This is the thumb piece with which the user of a drill changes speed, 13 mm forward or back, against about 12 N plus friction. It lies in a track of the gear case 22 mm wide; from the rear end of the track's flat floor, which then rises 3 mm over 5 mm, a slot 5.2 mm high runs from 11.6 to 29 mm, centred 7.6 mm above the track's middle. Through it the slider must grip a fork below, in a socket 4.1 mm high and 4.5 mm long, centred at 26.8 mm when forward, whose far side lies 9.8 mm under the floor. The slider covers the slot in the forward position, goes on from outside after the gearbox is closed, meets grease and dusty hands, and is made 100,000 times a year.

It has to snap in from outside and slide without care, which suggests acetal, injection moulded: it is springy, slippery and indifferent to grease.

The plate is 19 mm long, so in the forward position it covers the 17.4 mm slot at both ends, and 21.5 mm wide for 0.25 mm of play on each side. Moved back, its rear end passes the floor's end by 1.7 mm; a bevel under the heel clears the ramp there. In the forward position the bevel leaves a gap of about 1.3 mm over the slot's rear end, where dust can enter. The top has fine cross ribs, 0.5 mm deep, for the thumb.

The stem is split by a 1.3 mm gap into two prongs with barbs, 5.1 mm over all. Each prong bends 0.5 mm to pass the socket. Over its free length of 10.1 mm and a thickness of 1.35 mm that strains it by 1.5 × 1.35 × 0.5 / 10.1² = 1%, which acetal recovers from. The barbs then sit 0.2 mm beyond the socket's far side.

CAD program (CadQuery, mm):

```python
"""Slider.

x points down from the track's middle, y outward from the plate's underside, and z forward from the plate's rear end.
In the forward position that end lies 11.3 mm ahead of the rear end of the track's floor, and the underside 0.1 mm over the floor.
The _X, _Y and _Z values at the top are places in the whole drill, from the motor's axis and the front face of the motor housing.
"""

import math
import cadquery as cq

TRACK_X = -4
TRACK_W = 22
TRACK_Y = 32.8
SLIDER_Z, SLIDER_L, SLIDER_T, SLIDER_HEEL = 30, 19, 3.4, (1.4, 2.2)  # its heel is bevelled to pass over the track's ramp
STEM_X, STEM_Z, STEM_W, STEM_L = -11.6, 45.5, 4, 4.4
PLUNGER_Y = 25.7
FORK_WEB = 2.6
RAIL_Y = PLUNGER_Y - 0.1


def bar(w, l, y0, y1, draft=0):
    """A rectangular feature of the stem, w by l at y0, that narrows by the draft toward y1."""
    plane = cq.Workplane("XZ", origin=(STEM_X - TRACK_X, y0, STEM_Z - SLIDER_Z))
    return plane.rect(w, l).extrude(y0 - y1, taper=draft)


BARB_Y = RAIL_Y - FORK_WEB - TRACK_Y - 0.3

ribs = [(SLIDER_T - 0.5 * (k % 2), 1.2 + k * (SLIDER_L - 2.4) / 24) for k in range(25)]
slider = (
    cq.Workplane("YZ")
    .polyline([(0, SLIDER_HEEL[1]), (SLIDER_HEEL[0], 0), (SLIDER_T - 0.9, 0), *ribs, (SLIDER_T - 0.9, SLIDER_L), (0, SLIDER_L)])
    .close()
    .extrude(TRACK_W / 2 - 0.25, both=True)
)

# split stem with two barbs
slit_l = 2 - BARB_Y
slit_lean = slit_l * math.tan(math.radians(0.6))
slit = (
    cq.Workplane("XY", origin=(STEM_X - TRACK_X, 0, STEM_Z - SLIDER_Z))
    .polyline([(-1.3 / 2, 0), (1.3 / 2, 0), (1.3 / 2 + slit_lean, -slit_l), (-1.3 / 2 - slit_lean, -slit_l)])
    .close()
    .extrude((STEM_L + 1) / 2, both=True)
)
slider = (
    slider
    .union(bar(STEM_W, STEM_L, 1, BARB_Y, 0.55))
    .union(bar(STEM_W + 1.1, STEM_L - 0.2, BARB_Y, BARB_Y - 1.8, 22))
    .cut(slit)
)

result = slider
```
